- The flat top face of a glider's control surface. A folded shell glued underneath makes it a closed section.
- Datum: the hinge axis, with distance s outboard from the wing root and chord c aft.
- The wing's edge is at c −1, and the slit is 2 mm wide. The control surface ends at c 53.
- The shell touches this face at c 1 to 7 and c 49 to 53.
- A control horn 1.5 mm thick stands at s 66. Its tab comes up through the face from c 21 to 33.
- The body ends at s 0. The winglet's upright inner face crosses the axis at s 399 and runs outboard by 0.36 mm per mm aft.
- Travel: 30° up and 35° down, without touching the winglet.
- Air load: 60 N mm about the hinge, all taken at the horn.
- 200 a year, for left and right wings.

The shell below gives the stiffness, so this face only has to close the section and carry shear. Card of 0.5 mm does that and keeps weight off the tail. It is laser-cut flat, with no fold or score, so one outline turned over serves both wings.

The tip decides the outline. When the surface droops, its chord seen from above shrinks from 53 to 53 × cos 35° = 43 mm, and the slanted winglet face comes closer to the rear corner. The end is therefore cut for 35° with 2 mm to spare. The gap is least at 30° up, where the front corner still has 1.8 mm: the face lies 0.9 mm above the axis, and tips forward as it rises. That makes the face about 394 mm long at the hinge and 410 mm at the rear.

The horn's slit is 1.6 × 12.1 mm, so the tab is held square while its glue sets.

CAD program (FreeCAD, mm):

```python
"""Elevon. The flat top of the elevon; its tip is cut to clear the winglet at full droop.

In the finished piece x is s, y is c, and z 0 is the middle of the card, 0.9 mm above the hinge axis.
The sizes of wing and winglet are in the glider's axes: x along the span from its middle, y from the nose aft, z up.
"""

import math
import FreeCAD as App
import Part
from FreeCAD import Vector

SKIN = 1
THIN = 0.5  # the two faces of an elevon
TAPE = 0.15
GLUE = 0.1  # glue line, and the whole play of the horn's tab in its slit
ROOT_X = 132
TIP_X = 490
WING_NOSE = ((75, 89), (367, 94))  # (y, z) at the root and at the tip
WING_TOP = ((58, 85, 370.5), (17, 106, 376), (8, 140, 388), (-1, 177, 397), (-6, 208, 406), (-12, 246, 418))
EDGE_DEPTH = 2 * SKIN + GLUE
WINGLET_AT, WINGLET_TOE = (496, 377), 6  # a point (x, y) of its inner face, and its toe-out
ELEVON_CHORD = 53
ELEVON_ROOT_X, ELEVON_TIP_GAP = 134, 2
HINGE_GAP = 2  # the slit
DROOP = 35
LINK_AT = 66  # middle of the horn's thickness, along the hinge from the root
HORN_THICK = 1.5
HORN_TAB = (21, 33)


def tan(degrees):
    return math.tan(math.radians(degrees))


def polar(length, degrees):
    return Vector(length * math.cos(math.radians(degrees)), length * math.sin(math.radians(degrees)), 0)


def run(p, slope, y):
    return Vector(p.x, y, p.z + (y - p.y) * tan(slope))


def top_line(nose, rows, k):
    line = [nose]
    for row in rows:
        line.append(run(line[-1], row[0], row[1 + k]))
    return line


inner = top_line(Vector(ROOT_X, *WING_NOSE[0]), WING_TOP, 0)
outer = top_line(Vector(TIP_X, *WING_NOSE[1]), WING_TOP, 1)
normal = (outer[-2] - inner[-2]).cross(inner[-1] - inner[-2]).normalize()  # of the rearmost facet on top

HINGE_WAY = (outer[-1] - inner[-1]).normalize()
HINGE_AFT = Vector(0, 0, 1).cross(HINGE_WAY).normalize()
HINGE_AT = inner[-1] - normal * (EDGE_DEPTH + TAPE / 2) + normal.cross(HINGE_WAY) * (HINGE_GAP / 2)


def elevon_end(cut, chord, droop):
    """How far along the hinge the point of the elevon at that chord meets the plane cut (a point and its normal)."""
    origin, z_dir = cut
    up = HINGE_WAY.cross(HINGE_AFT)
    p = HINGE_AT + HINGE_AFT * polar(chord, droop).x - up * polar(chord, droop).y
    return (origin - p).dot(z_dir) / HINGE_WAY.dot(z_dir)


ELEVON_ROOT = elevon_end((Vector(ELEVON_ROOT_X, 0, 0), Vector(1, 0, 0)), HINGE_GAP / 2, 0)
ELEVON_TIP = (Vector(*WINGLET_AT, 0) - polar(ELEVON_TIP_GAP, WINGLET_TOE), polar(1, WINGLET_TOE))

edges = (HINGE_GAP / 2, ELEVON_CHORD)
points = [(ELEVON_ROOT, edges[0]), *[(elevon_end(ELEVON_TIP, chord, DROOP), chord) for chord in edges], (ELEVON_ROOT, edges[1])]
outline = Part.makePolygon([Vector(x, y, -THIN / 2) for x, y in points + points[:1]])
elevon = Part.Face(outline).extrude(Vector(0, 0, THIN))

# slit for the horn
width, length = HORN_THICK + GLUE, HORN_TAB[1] - HORN_TAB[0] + GLUE
slit = Part.makeBox(width, length, 2 * THIN, Vector(LINK_AT - width / 2, (sum(HORN_TAB) - length) / 2, -THIN))

result = elevon.cut(slit)
Part.show(result)
```
